- Lower cover of a drone's body; protects boards and sensors. 30,000 a year.
- Datum: x from the mid-plane, y to the tail, z from the ground.
- Room: an egg, half-axes 49.5 x 84 x 49.5 about (0, 0, 64), not below z = 15. The skin lies 1.5 mm inside it, to leave room for a storage cover.
- Closes against the frame's floor at z = 53, which has 1.9 mm holes at (±34, -14.2) and (±19, 50).
- In front it ends 0.1 mm behind the nose's bezel, whose back runs from y = -30.1 at z = 53 to y = -23.9 at z = 19.2. At the tail it ends 0.1 mm ahead of the tail cap, whose edge runs from y = 52.3 at z = 53 to y = 61.7 at z = 32.
- A side light in each flank, 6.3 long and 8.8 high, centred at y = -21.2, z = 42.5.
- Two boards lie inside: one at z = 36 to 37.2, with its left edge at x = -34.8; one at z = 45 to 46.6, which reaches x = ±39.5 from y = -11 to 22.
- A cooler's fins reach down to z = 26.2.
- Three sensors look down at x = 0, y = -14, 1 and 16: bodies 6.6 mm square, noses 6 mm round. Their glass must not touch the ground.
- A 20 x 20 x 6 fan, centred at z = 42, y 41 to 47, blows to the tail; air must not return round it. The tail lamp's lead, 0.8 mm thick, passes it on the left at z = 44.
- Left flank, seen from the front: microSD card (11 x 1) at y = 12.5, z = 38.2; USB-C plug (12.35 x 6.5) at y = -2.5, z = 38.9; one soft cover for both, on a 1.4 mm stem at y = 17, z = 41.2.

This is the piece that scrapes over stones, so its wall is 1.8 mm of PC-ABS, and 1.4 mm at the ten shallow grooves beside the skids. It is moulded in one shot and drawn off downward, with a slide in each flank for the openings there.

The sensors sit in a channel between two skids, each 1.6 mm wide. The skids reach down to z = 17.8 and the channel's face is at 20.7, so the glass has 2.9 mm of shelter. Square seats inside the floor locate the three bodies.

A bulkhead at y = 44.5, 1.1 mm thick at its top and 1.6 at its foot, stands round the fan. Its cut-out leaves 1.4 mm beside the fan and 0.4 mm under it, enough to lift the belly on; over the fan, 1 mm is left up to the frame's floor, and over the bulkhead 0.2 mm. Unfilled, that would be some 100 mm² in all, more than half of the fan's own opening, and air would return. So the fan gets a strip of soft self-adhesive foam all round, 3 mm wide and centred on the bulkhead: 2 mm thick on its sides and top, 1 mm underneath, with a slit on the left for the lamp's lead. A strip 0.5 mm thick on the frame's floor, from flank to flank, closes the gap over the bulkhead; it is laid before the fan goes in. Each strip is thicker than its gap, even beside the fan's top, where the cut-out's draft widens the gap to 1.6 mm; the tightest are squeezed to 0.4 of their thickness.

Card and plug share one recess, so one soft cover shuts both. In its 1.2 mm floor are a flared 12.4 x 1.8 mm slot, which lets a nail push the card, and a 13 x 7.1 mm window for the plug. That leaves the plug 0.3 mm all round; a window of 12.6 x 6.6 mm would leave it 0.05 mm above and below, less than the board and the belly can be held to each other, and the plug could jam. To make room for the window, the recess's lower edge lies at z = 35.2 round the plug, from the front end to y = 5. Behind that it lies 0.3 mm higher, at 35.5, for at its rear corner the recess is only 0.4 mm deep, and at 35.2 would be left with 0.2 mm to hold the cover. The cover's designer is asked to lower the cover's edge round the plug by the same 0.3 mm. Four bosses take screws from above.

The part in build123d (millimetres):

```python
"""Belly."""

import math
from functools import cache
from build123d import *
from build123d.topology import topo_explore_connected_faces

SIDES = (1, -1)  # right, left, as seen from the front
FAR = 120  # beyond the body
GAP = 0.1  # at seams
WALL = 1.5
PILOT_D = 1.35
BOSS_D = 4
PILOT_L = 7
EGG_R, EGG_HALF, EGG_Z = 49.5, 84, 64
COVER_ROOM = 1.5  # the belly's skin lies this far inside the egg, under the storage cover
SEAM_Z, SEAM_SLOPE = 72.8, 0.08  # a sloping line above the belly, from which its front and rear edges are set out
TAIL_Y = 45
TAIL_RAKE = 0.45
DECK_Z = 53
BELLY_SCREWS = [(s * x, y) for s in SIDES for x, y in ((34, -14.2), (19, 50))]
BELLY_WALL, KEEL_Z, CHANNEL_Z = 1.8, 19.2, 20.7
SENSOR_Z = CHANNEL_Z + BELLY_WALL
SKID_X, SKID_T, SKID_Z, SKID_FRONT, SKID_REAR = 12.5, 1.6, 17.8, -23, 30
GROOVES, GROOVE_X, GROOVE_PITCH, GROOVE_W, GROOVE_DEEP, GROOVE_FRONT, GROOVE_REAR = 5, 17, 3.2, 1.4, 0.4, -18, 34
SIDE_LIGHT_Y, SIDE_LIGHT_Z, SIDE_LIGHT_W, SIDE_LIGHT_H = -21.2, 42.5, 6.5, 9
PORT_X, PORT_WALL, PORT_FRONT, PORT_REAR, PORT_LOW, PORT_HIGH = -36.4, 1.2, -10.5, 22, 35.5, 43.2  # the recess under the cover in the left flank
CARD_Y, CARD_Z, CARD_SLOT = 12.5, 38.2, (12.4, 1.8)  # takes a microSD card, 11 x 1, which ends 0.7 behind the recess's floor and springs 3.3 proud of it
USB_Y, USB_Z, USB_WINDOW = -2.5, 38.9, (13, 7.1)  # takes a USB-C plug's body, 12.35 x 6.5, with 0.3 of play all round
USB_LOW, USB_REAR = 35.2, 5  # the recess's lower edge round the plug, and how far back it runs
TETHER_Y = 17
TETHER_Z = 41.2
TETHER_D = 1.4
NAIL_Y, NAIL_W, NAIL_H = 17, 6, 1.5
BULKHEAD_Y, BULKHEAD_T, FAN_PLAY = 44.5, 1.1, (1.4, 0.4)  # play beside and under the fan
GATE_PAD = (3, 1.4)  # a flat for the mould's gate, at the rim of the right flank
DOWN_CAMERAS_Y, RANGER_Y = (-14, 16), 1
MOUTH_TOP_Y, MOUTH_LOW_Y, MOUTH_R = -35.5, -24.5, 22
EYE_D = 6
EYE_BODY = 6.6
FAN_W = 20
FAN_Z = 42


def tan(degrees):
    return math.tan(math.radians(degrees))


def outline(corners, z=0):
    """A closed wire through corners (u, v) or (u, v, radius)."""
    spots, ends = [Vector(c[0], c[1], z) for c in corners], []
    for k, (corner, here) in enumerate(zip(corners, spots)):
        back, on = (spots[k - 1] - here).normalized(), (spots[(k + 1) % len(spots)] - here).normalized()
        radius, half = corner[2] if len(corner) > 2 else 0, math.radians(back.get_angle(on)) / 2
        crown = here + (back + on).normalized() * (radius / math.sin(half) - radius) if radius else None
        ends.append((here + back * (radius / math.tan(half)), crown, here + on * (radius / math.tan(half))))
    edges = []
    for k, (start, crown, end) in enumerate(ends):
        if (start - ends[k - 1][2]).length > 1e-6:
            edges.append(Edge.make_line(ends[k - 1][2], start))
        if crown is not None:
            edges.append(Edge.make_three_point_arc(start, crown, end))
    return Wire(edges)


def inset(corners, by):
    """The corners of the outline that lies so far inside."""
    spots = [Vector(c[0], c[1]) for c in corners]
    hand = math.copysign(1, sum(a.cross(b).Z for a, b in zip(spots, spots[1:] + spots[:1])))
    moved = []
    for k, (corner, here) in enumerate(zip(corners, spots)):
        a, b = (here - spots[k - 1]).normalized(), (spots[(k + 1) % len(spots)] - here).normalized()
        spot = here + Vector(-a.Y - b.Y, a.X + b.X) * (hand * by / (1 + a.dot(b)))
        radius = max(corner[2] - by * math.copysign(1, hand * a.cross(b).Z), 0.2) if len(corner) > 2 and corner[2] else 0
        moved.append((spot.X, spot.Y, radius))
    return moved


def oblong(u0, u1, v0, v1, radius=0):
    return [(u0, v0, radius), (u1, v0, radius), (u1, v1, radius), (u0, v1, radius)]


def centred(u, v, wide, long, radius=0):
    return oblong(u - wide / 2, u + wide / 2, v - long / 2, v + long / 2, radius)


def prism(corners, start, end, draft=0, on=Plane.XY):
    """The outline drawn from start to end along the plane's normal; it narrows by the draft on its way."""
    if not draft:
        return Solid.extrude(Face(on * outline(corners, start)), on.z_dir * (end - start))
    return Solid.make_loft([on * outline(corners, start), on * outline(inset(corners, abs(end - start) * tan(draft)), end)], True)


def inside_corners(part, where):
    """Those of its edges that lie where this test holds, and at which two faces meet in a hollow corner."""
    def hollow(edge):
        spot = edge @ 0.5
        a, b = [Face(face).normal_at(spot) for face in topo_explore_connected_faces(edge, part)]
        return a.get_angle(b) > 20 and part.solid().is_inside(spot + (a - b).normalized() * 0.03)
    return [edge for edge in part.edges() if all(where(edge @ t) for t in (0, 0.5, 1)) and hollow(edge)]


def peg(u, v, d, start, end, draft=0, on=Plane.XY):
    """A round boss, pin or hole from start to end; it narrows by the draft on its way."""
    high, foot = abs(end - start), Plane(on.from_local_coords((u, v, start)), on.x_dir, on.z_dir * math.copysign(1, end - start))
    return Solid.make_cone(d / 2, d / 2 - high * tan(draft), high, foot) if draft else Solid.make_cylinder(d / 2, high, foot)


def pilot(x, y, z, way, d=PILOT_D, deep=PILOT_L):
    """The cored hole of a thread-forming screw, from z upward (1) or downward (-1)."""
    return peg(x, y, d + 0.05, z, z + way * deep, 0.55)


def across(profile, half=FAR):
    """A side view (y, z) drawn through the whole body."""
    return prism(profile, -half, half, on=Plane.YZ)


def flipped(shape, about=Plane.YZ):
    return shape.mirror(about)


def pair(shape):
    """A feature on the right and its twin on the left."""
    return [shape, flipped(shape)]


def seam(y):
    return SEAM_Z - SEAM_SLOPE * y


@cache
def egg(depth=0, joint=-1):
    """The egg, or a skin so deep inside it; the joint of its face lies below (-1) or above (1)."""
    r, half = EGG_R - depth, EGG_HALF - depth
    ball = Solid.make_sphere(1, Plane((0, 0, 0), (0, 0, joint), (0, 1, 0)))
    return ball.transform_geometry(Matrix([[r, 0, 0, 0], [0, half, 0, 0], [0, 0, r, EGG_Z], [0, 0, 0, 1]]))


def behind_tail_edge(ahead=0):
    return across([(2 * FAR, -FAR), *((TAIL_Y - ahead + TAIL_RAKE * (seam(TAIL_Y) - z), z) for z in (-FAR, 1.5 * FAR)), (2 * FAR, 1.5 * FAR)])


def mouth(grown=0):
    """What is cut from the body under the nose."""
    lip = WALL + 2 * GAP
    return across(inset([(-FAR, seam(-FAR) - lip), (MOUTH_TOP_Y, seam(MOUTH_TOP_Y) - lip, MOUTH_R), (MOUTH_LOW_Y, KEEL_Z - 5), (MOUTH_LOW_Y + 5, -40), (-FAR, -40)], -grown))


def channel(grown=0):
    """Between the two skids."""
    return prism(centred(0, 0, 2 * (SKID_X + grown) - SKID_T, 3 * FAR), CHANNEL_Z + grown, 0, -1)


def hull(depth=0):
    return (egg(COVER_ROOM + depth, 1) & prism(oblong(-60, 60, -FAR, FAR), KEEL_Z + depth, DECK_Z + 1 + depth)) - channel(depth)


def side_window(grown=0):
    return prism(centred(SIDE_LIGHT_Y, SIDE_LIGHT_Z, SIDE_LIGHT_W + 2 * grown, SIDE_LIGHT_H + 2 * grown, 1.2), 30, 50, on=Plane.YZ)


def port_recess(grown=0, floor=PORT_X):
    plan = [(PORT_FRONT, USB_LOW, 2.2), (USB_REAR, USB_LOW), (USB_REAR, PORT_LOW), (PORT_REAR, PORT_LOW, 2.2), (PORT_REAR, PORT_HIGH, 2.2), (PORT_FRONT, PORT_HIGH, 2.2)]
    return prism(inset(plan, -grown), floor, -50, -0.6, Plane.YZ)


def ports():
    """The recess, the notch for a nail under it and the holes in its floor; the card's slot is flared, so that a nail can push the card in."""
    inner = PORT_X + PORT_WALL + 0.4
    holes = [prism(centred(CARD_Y, CARD_Z, *CARD_SLOT, 0.4), inner, PORT_X - 0.2, -12, Plane.YZ), prism(centred(USB_Y, USB_Z, *USB_WINDOW, 2), inner, PORT_X - 0.2, on=Plane.YZ),
             peg(TETHER_Y, TETHER_Z, TETHER_D + GAP, inner, PORT_X - 0.2, on=Plane.YZ), prism(centred(NAIL_Y, PORT_LOW - 0.4, NAIL_W, NAIL_H, 0.6), PORT_X + 0.5, -50, -0.6, Plane.YZ)]
    return port_recess().fuse(*holes)


def bulkhead():
    """Stands round the fan, to keep the air that it blows to the tail from returning; strips of foam fill the gaps."""
    wall = prism(centred(0, BULKHEAD_Y, FAR, BULKHEAD_T), DECK_Z - 2 * GAP, KEEL_Z, -0.55) & egg(COVER_ROOM + BELLY_WALL / 2, 1)
    return wall - prism(centred(0, BULKHEAD_Y, FAN_W + 2 * FAN_PLAY[0], 6), FAN_Z - FAN_W / 2 - FAN_PLAY[1], FAR, -0.6)


strips = [prism(oblong(s * (GROOVE_X + k * GROOVE_PITCH), s * (GROOVE_X + k * GROOVE_PITCH + GROOVE_W), GROOVE_FRONT, GROOVE_REAR), 0, DECK_Z)
          for s in SIDES for k in range(GROOVES)]
rim_x = math.sqrt((EGG_R - COVER_ROOM) ** 2 - (EGG_Z - DECK_Z) ** 2)
with BuildPart() as belly:
    add(hull())
    add([strip - egg(COVER_ROOM + GROOVE_DEEP, 1) for strip in strips], mode=Mode.SUBTRACT)
    add(pair(prism([(SKID_FRONT, KEEL_Z + 7), (SKID_FRONT, SKID_Z + 2.5), (SKID_FRONT + 5, SKID_Z, 5), (SKID_REAR - 10, SKID_Z, 20),
                    (SKID_REAR, KEEL_Z + 4), (SKID_REAR, KEEL_Z + 7)],
                   SKID_X - SKID_T / 2 - 0.2, SKID_X + SKID_T / 2, on=Plane.YZ) - channel()))
    add([hull(BELLY_WALL), mouth(WALL + GAP), behind_tail_edge(GAP), prism(oblong(-60, 60, -FAR, FAR), DECK_Z - GAP, FAR)], mode=Mode.SUBTRACT)
    add([peg(x, y, BOSS_D - 0.2, DECK_Z, KEEL_Z, -0.6) & egg(COVER_ROOM + BELLY_WALL / 2, 1) for x, y in BELLY_SCREWS])
    add([pilot(x, y, DECK_Z, -1) for x, y in BELLY_SCREWS], mode=Mode.SUBTRACT)
    for y in (*DOWN_CAMERAS_Y, RANGER_Y):  # a seat for each sensor that looks down
        add(prism(centred(0, y, EYE_BODY + 2.9, EYE_BODY + 2.9, 1), SENSOR_Z - 0.5, SENSOR_Z + 2))
        add([prism(centred(0, y, EYE_BODY + GAP, EYE_BODY + GAP), SENSOR_Z, SENSOR_Z + 3), peg(0, y, EYE_D + GAP, 0, SENSOR_Z + 1)], mode=Mode.SUBTRACT)
    add(prism(centred(0, DECK_Z - GAP - GATE_PAD[1] / 2, *GATE_PAD), rim_x - 1, rim_x, on=Plane.YZ))
    add(bulkhead())
    fillet([edge for edge in inside_corners(belly.part, lambda p: abs(p.Y - BULKHEAD_Y) < BULKHEAD_T) if edge.length > 2 * FAN_W], BULKHEAD_T / 2)
    add(prism(oblong(-60, PORT_X + PORT_WALL + GAP, PORT_FRONT - PORT_WALL - 0.2, PORT_REAR + PORT_WALL + 0.2), PORT_LOW - 5, PORT_HIGH + PORT_WALL, 0.5) & egg(COVER_ROOM + BELLY_WALL / 2, 1))
    add([*pair(side_window()), ports()], mode=Mode.SUBTRACT)

result = belly.part
```
